Please design the hand grip for a lockable mains isolator on top of a motor controller. Heights are from the top wall; lengths run from the switch axis, positive toward the pointer.

- Drive: a journal ends at 11.5, there 9.4 across with two flats 7 apart, square to the pointer. It widens downward by 1° a side; the flats start at 3.6. Its end has a pilot hole for a 2.9 tapping screw.
- Below: a fixed rim at 12.5 round a 28 well. Screw heads leave 14.4 free about the axis.
- Padlock slider: 3 thick, dropped in from above, from -7 to 13. Its sole rests at 16; from 5.5 to 13 a leg and toe go on down. Its window spans -2.5 to 5.2 and 18.25 to 29.1 high. It may rise 8, no more; a 7 mm shackle then passes through, above the grip.
- Travel: pointer toward the frame at on, 90° to the left at off. A flange 24 high stands 22 behind the axis.

Size it for 2 N m. Splashing water, -10 to 40 °C; 10,000 yearly.

The grip's top is set by the padlock. Lifted, the slider's window ends at 29.1 + 8 = 37.1, so a top at 30 leaves 7.1 for the shackle. A cross hole for a 1.5 pin sits at 27; the pin's underside, at 26.25, stops the window's sill after exactly 8. The hole is blind: 8.2 deep from the grip's left side, for a pin 8 long, which leaves 1.3 of the grip's 9.5 behind it. From a hole right through, the pin could be driven out with the padlock on. Lifted by 8, the slider's toe locks the handle to the rim below; without the pin, 2.1 more would free it, and the mains could be switched on under the padlock. The price is that the pin stays in for good and the slider keeps covering the handle's screw, so taking the handle off costs a new one.

The pointer reaches 15 from the axis and the tail 26. The tail can be longer because it sweeps only from front to right; behind the axis, 26 would strike the flange. Over 41, 2 N m takes a couple of about 49 N.

The hub is 13.6 across, inside the screw heads, and flattened to 10.4, which clears the slider's leg by 0.3. It grips the journal's flats over 7.7. The screw's head sits in a well under the slider, on 2 of plastic.

A 29 disc covers the 28 well, 0.3 above its rim. The part is injection moulded in PA6-GF30 V0, with the tail cored from below to walls of about 2. Only the mould half that draws downward reaches the shoulder's end under the tail. If that end narrowed upward by 0.5° like the shoulder's sides, it would catch by 0.06 over its height of 7.2, so it widens upward by 0.5 to 0.6° instead.

The part in CadQuery (millimetres):

```python
"""Switch handle."""

import math
import cadquery as cq

DRAFT = 0.5
SWITCH_PANEL = 6.2
PLATE_WALL = 2
SHAFT_PLAY = 0.12
STUB_FLATS = 7
STUB_TOP = 11.5
STUB_DRAFT = 1
HUB, HUB_FLATS, HUB_UNDER = 13.6, 10.4, 3.8  # of the handle; its flat clears the slider
HANDLE_DISC, HANDLE_UNDER = 29, 12.8
SHOULDER, SHOULDER_TOP = 12, 20
GRIP, GRIP_TAIL, GRIP_TAIL_R, GRIP_NOSE, GRIP_TOP = 11.5, 26, 11, 14.5, 30
NOSE_UNDER = 27.5
SLIDER = 3
SLIDER_Y = (-7, 13)
SLIDER_LEG = (5.5, 9)
SLIDER_SEAT = 16
SLIDER_PIN = 1.5
SLIDER_PIN_AT = (4.2, 27)
SLIDER_PIN_END = 3.45  # the blind end of its hole, to the right of the middle
JOURNAL = 10


def rounded(points, z, grow=0.0):
    """A wire at a level through convex corners (x, y, radius), listed anticlockwise, and grown all round."""
    outline = cq.Workplane("XY", origin=(0, 0, z))
    for i, (x, y, radius) in enumerate(points):
        before, after = points[i - 1], points[(i + 1) % len(points)]
        come = cq.Vector(x - before[0], y - before[1]).normalized()
        go = cq.Vector(after[0] - x, after[1] - y).normalized()
        corner = cq.Vector(x, y) + cq.Vector(come.y + go.y, -come.x - go.x) * (grow / (1 + come.dot(go)))
        turn = math.atan2(come.cross(go).z, come.dot(go))
        radius = radius and radius + grow
        reach, inset = radius * math.tan(turn / 2), radius / math.cos(turn / 2) - radius
        start = corner - come * reach
        outline = outline.lineTo(start.x, start.y) if i else outline.moveTo(start.x, start.y)
        if radius:
            outline = outline.threePointArc(corner + (go - come).normalized() * inset, corner + go * reach)
    return outline.close().val()


def drafted(points, start, end, draft):
    """The outline raised from one level to another, narrowing by the draft on its way."""
    narrowing = abs(end - start) * math.tan(math.radians(draft))
    wires = [rounded(points, start), rounded(points, end, -narrowing)]
    return cq.Workplane(obj=cq.Solid.makeLoft(wires, True))


def cone(bottom, top, height, z):
    return cq.Workplane(obj=cq.Solid.makeCone(bottom, top, height, cq.Vector(0, 0, z)))


def oblong(xs, ys, radius=0.0):
    """The corners of a rectangle between two x and two y."""
    (x0, x1), (y0, y1) = xs, ys
    return [(x0, y0, radius), (x1, y0, radius), (x1, y1, radius), (x0, y1, radius)]


def mirrored(half):
    """The right half of an outline, from below upward, and its mirror image."""
    return half + [(-x, y, r) for x, y, r in reversed(half) if x]


STUB = JOURNAL - 2 * (SWITCH_PANEL + STUB_TOP) * math.tan(math.radians(STUB_DRAFT))
HANDLE_SEAT = STUB_TOP + PLATE_WALL


def flatted(diameter, flats, start, end, draft):
    """A round with two flats, raised from one level to another and narrowing by the draft."""
    (low, high), narrowing = sorted((start, end)), abs(end - start) * math.tan(math.radians(draft))
    bottom, top = [diameter / 2 - narrowing * (z == end) for z in (low, high)]
    sides = oblong((-diameter, diameter), (-flats / 2, flats / 2))
    return cone(bottom, top, high - low, low).intersect(drafted(sides, start, end, draft))


shoulder = mirrored([
    (0, -HANDLE_DISC / 2 - 1.6, GRIP_TAIL_R),
    (SHOULDER / 2, 0.4 - HANDLE_DISC / 2, 0.6),
    (SHOULDER / 2 - 1, GRIP_NOSE + 0.5, 1.5),
])
# The shoulder narrows upward, but its end under the tail is drawn downward and widens; 2.2 allows for that end's slanting flanks
narrowing = (SHOULDER_TOP - HANDLE_UNDER) * math.tan(math.radians(DRAFT))
shoulder_top = [(x, y - 2.2 * narrowing * (y < 0), r) for x, y, r in shoulder]
grip = mirrored([
    (0, -GRIP_TAIL - 0.8, GRIP_TAIL_R),
    (GRIP / 2, 1.5 - GRIP_TAIL, 1.2),
    (GRIP / 2 - 1.2, GRIP_NOSE + 0.5, 2),
])
handle = (
    cone(HANDLE_DISC / 2, HANDLE_DISC / 2 - 0.8, 1.5, HANDLE_UNDER)
    .union(cq.Workplane(obj=cq.Solid.makeLoft([rounded(shoulder, HANDLE_UNDER), rounded(shoulder_top, SHOULDER_TOP, -narrowing)], True)))
    .union(drafted(grip, SHOULDER_TOP, GRIP_TOP, 1))
    .faces(">Z").edges().fillet(0.8)
)
under_nose = (
    cq.Workplane("XY")
    .box(2 * GRIP, 2 * GRIP_NOSE - SLIDER_LEG[1] - 0.5, NOSE_UNDER - SHOULDER_TOP, centered=(True, False, False))
    .translate((0, SLIDER_LEG[1] + 0.5, SHOULDER_TOP))
)
handle = handle.cut(under_nose)  # under the pointer's nose

# Hub on the journal's flats, the screw's well, the slider's slot and the cored tail
handle = (
    handle.union(flatted(HUB, HUB_FLATS, HANDLE_UNDER, HUB_UNDER, DRAFT))
    .cut(flatted(STUB + SHAFT_PLAY, STUB_FLATS + SHAFT_PLAY, STUB_TOP, 0, -STUB_DRAFT))
    .cut(cone(2.9, 3.05, GRIP_TOP - HANDLE_SEAT, HANDLE_SEAT))
    .cut(cq.Workplane("XY").circle(1.6).extrude(GRIP_TOP))
)
slot = (-SLIDER / 2 - 0.3, SLIDER / 2 + 0.3)
for start, floor in ((SLIDER_Y[0], SLIDER_SEAT), (SLIDER_LEG[0], HANDLE_UNDER)):
    handle = handle.cut(drafted(oblong(slot, (start - 0.35, SLIDER_Y[1] + 0.35)), GRIP_TOP, floor, 0.5))

# in the tail and in the shoulder
for span, mouth in (
    ((2.2 - GRIP_TAIL, -HANDLE_DISC / 2 - 1.3), SHOULDER_TOP),
    ((1.5 - HANDLE_DISC / 2, SLIDER_Y[0] - 2), HANDLE_UNDER),
):
    handle = handle.cut(drafted(oblong((-3.3, 3.3), span, 1.9), mouth, GRIP_TOP - 2, 1))

# blind, from the left, so that the pin can't be driven out under a padlock
slider_pin_hole = cq.Workplane("YZ", origin=(-GRIP / 2, 0, 0)).center(*SLIDER_PIN_AT).circle(SLIDER_PIN / 2).extrude(GRIP / 2 + SLIDER_PIN_END)

result = handle.cut(slider_pin_hole)
```
